Hollow plastic corner blocks, 60 mm square outside with 3 mm walls, have to be held on a robot's chassis. Design the piece that holds one; a robot has eight blocks, so we need 800 a year.

Take the block's inner corner as the origin, with x and y along its two open inner sides, and z = 0 at the middle of the fixing. A 2 mm chassis sheet lies along x = 0, on the side away from the block. It has 3.4 mm holes at y = 16, z = ±9. Inside the block two bosses with M4 inserts point back at the origin. Their faces are 58 mm out along the 45 degree diagonal, at z = ±9.

At every second corner the sheet lies along y = 0 instead, and the same piece must fit. Screws can be reached only from the chassis side. Someone may push on the block with 100 N along the diagonal.

I use 3 mm S235, laser-cut, bent twice and zinc-plated. At this thickness the M3 threads can be cut straight into the sheet, with six turns each, so no nut has to be held inside the block.

One leg lies on the chassis sheet. The middle part runs outward parallel to the diagonal, 17 mm beside it, which leaves the way to the boss screws open. The last leg crosses the diagonal and seats on both bosses.

A push of 100 N at that 17 mm lever gives 1.7 N m. On a section 30 mm high and 3 mm thick that is 38 MPa.

The holes lie symmetrically about z = 0. Turned over about the diagonal, the bracket fits the corners where the sheet runs the other way.

The part in FreeCAD (millimetres):

```python
"""Corner bracket. From the chassis sheet to the block's bosses; turned over, it suits the corners where the sheet lies along y = 0."""

import math
import FreeCAD as App
import Part
from FreeCAD import Vector

BLOCK_BOSS = 58
CORNER_BRACKET_T = 3
BLOCK_SCREW = 16
BLOCK_PITCH = 18
X = Vector(1, 0, 0)
Z = Vector(0, 0, 1)
BOTH = (-1, 1)
CLEAR = {3: 3.4, 4: 4.5, 5: 5.5, 6: 6.6, 8: 9, 10: 11}


def bent(points, thick):
    """Section of bent sheet along its middle line; the inside radius is one thickness."""
    radius = 1.5 * thick
    start = (points[1] - points[0]).normalize()
    end = (points[-1] - points[-2]).normalize()
    # points of the middle line with its direction there; three for each bend
    line = [(points[0], start)]
    for before, corner, after in zip(points, points[1:], points[2:]):
        u = (corner - before).normalize()
        v = (after - corner).normalize()
        half_turn = u.getAngle(v) / 2
        setback = radius * math.tan(half_turn)
        inward = (v - u).normalize()
        middle = corner + inward * (radius / math.cos(half_turn) - radius)
        line += [(corner - u * setback, u), (middle, (u + v).normalize()), (corner + v * setback, v)]
    line.append((points[-1], end))

    sides = [[p + Z.cross(d) * (s * thick / 2) for p, d in line] for s in BOTH]
    edges = [Part.LineSegment(sides[0][i], sides[1][i]).toShape() for i in (0, -1)]
    for side in sides:
        for i in range(0, len(side) - 1, 3):
            edges.append(Part.LineSegment(side[i], side[i + 1]).toShape())
        for i in range(1, len(side) - 1, 3):
            edges.append(Part.Arc(side[i], side[i + 1], side[i + 2]).toShape())
    return Part.Face(Part.Wire(Part.sortEdges(edges)[0]))


turn = App.Rotation(Z, 45)

# tapped
CORNER_BRACKET_HOLES = [Part.makeCylinder(3 / 2, CORNER_BRACKET_T, Vector(0, BLOCK_SCREW, s * BLOCK_PITCH / 2), X) for s in BOTH]
BOSS_HOLES = [
    Part.makeCylinder(
        CLEAR[4] / 2,
        CORNER_BRACKET_T,
        turn.multVec(Vector(BLOCK_BOSS - CORNER_BRACKET_T, 0, s * BLOCK_PITCH / 2)),
        turn.multVec(X),
    )
    for s in BOTH
]

mid, aside, half = CORNER_BRACKET_T / 2, 17, BLOCK_PITCH / 2 + 6
tab = [turn.multVec(Vector(BLOCK_BOSS - mid, y, 0)) for y in (aside, -7)]
section = bent([Vector(mid, BLOCK_SCREW - 6, 0), Vector(mid, mid + aside * math.sqrt(2), 0), *tab], CORNER_BRACKET_T)
bracket = section.translated(Vector(0, 0, -half)).extrude(Vector(0, 0, 2 * half))
bracket = bracket.cut(BOSS_HOLES + CORNER_BRACKET_HOLES)

result = bracket
Part.show(result)
```
